In a walking toy's gearbox, this shaft carries a slip clutch: a pinion fixed to it, a wheel free on it, and a spring that presses the wheel against the pinion. Positions are along the shaft from the gearbox's middle.

- Right bearing: 1.6 mm bore, from −7.1 to −9.1.
- Left bearing: 2.1 mm bore, from a face at 6.4 to a floor at 8.1.
- Pinion: 1.48 mm bore, from −7 to −0.2. It must always end up at the same place, since that sets the spring's force.
- Wheel: 2.2 mm bore, from −0.2 to 1.3, turning on the shaft when the clutch slips.
- Spring: 3 mm outside, 2.2 mm inside, from 1.3 to 5.6. It pushes with 3.3 to 4.5 N.
- A twisted foot puts 75 N across the pinion at −4.1.
- 100,000 a year.

The 75 N across the pinion decides the material. It acts 4.0 mm from the middle of the right bearing and 11.3 mm from the left, so the moment is 75 × 11.3 / 15.3 × 4.0 = 222 N mm. On 1.5 mm that gives about 670 MPa. Soft steel would stay bent, so this is boron steel, quenched and tempered to about 32 HRC.

The shaft is headed in one piece, 17 mm long. The thin end is 1.5 mm and steps up to 2 mm at −0.2. The pinion is pressed on until it meets this shoulder, so its place doesn't depend on the press. A knurl under the pinion keeps it from turning.

A collar of 3 mm, 0.7 mm thick, starts at 5.6. It backs the spring across its full diameter, and its other side runs against the left bearing's face with 0.1 mm of play. Both pieces of the clutch and the spring slide on from the thin end.

The model, in FreeCAD:

```python
"""Clutch shaft. z runs along it from the gearbox's middle toward the left bearing. The pinion sits on a knurl, 0.05 larger across than the thin end and not drawn, and the spring bears on the collar."""

import FreeCAD as App
import Part
from FreeCAD import Vector

THIRD_X = -1
SHAFT_D = 2
AXLE_LENGTH = 16
CLUTCH_FLANGE = 0.8
CLUTCH_SEAT_D, CLUTCH_END_X = 1.5, -9  # the shaft's thin end, which carries the pinion
ABUTMENT_D, ABUTMENT_X, ABUTMENT_T = 3, 5.6, 0.7


def rod_profile(steps, chamfer=0.2):
    """A half section with chamfered ends, from steps (diameter, from, to)."""
    (first, start, _), (last, _, end) = steps[0], steps[-1]
    side = [(diameter / 2, z) for diameter, *span in steps for z in span]
    return [(0, start), (first / 2 - chamfer, start), (first / 2, start + chamfer), *side[1:-1], (last / 2, end - chamfer), (last / 2 - chamfer, end), (0, end)]


CLUTCH_SHOULDER_X = THIRD_X + CLUTCH_FLANGE
CLUTCH_SHAFT = [(CLUTCH_SEAT_D, CLUTCH_END_X, CLUTCH_SHOULDER_X), (SHAFT_D, CLUTCH_SHOULDER_X, ABUTMENT_X),
                (ABUTMENT_D, ABUTMENT_X, ABUTMENT_X + ABUTMENT_T), (SHAFT_D, ABUTMENT_X + ABUTMENT_T, AXLE_LENGTH / 2)]
steps = CLUTCH_SHAFT
chamfer = 0.2

points = [Vector(x, 0, z) for x, z in rod_profile(steps, chamfer)]
profile = Part.Face(Part.makePolygon(points + points[:1]))

result = profile.revolve(Vector(0, 0, 0), Vector(0, 0, 1), 360)
Part.show(result)
```
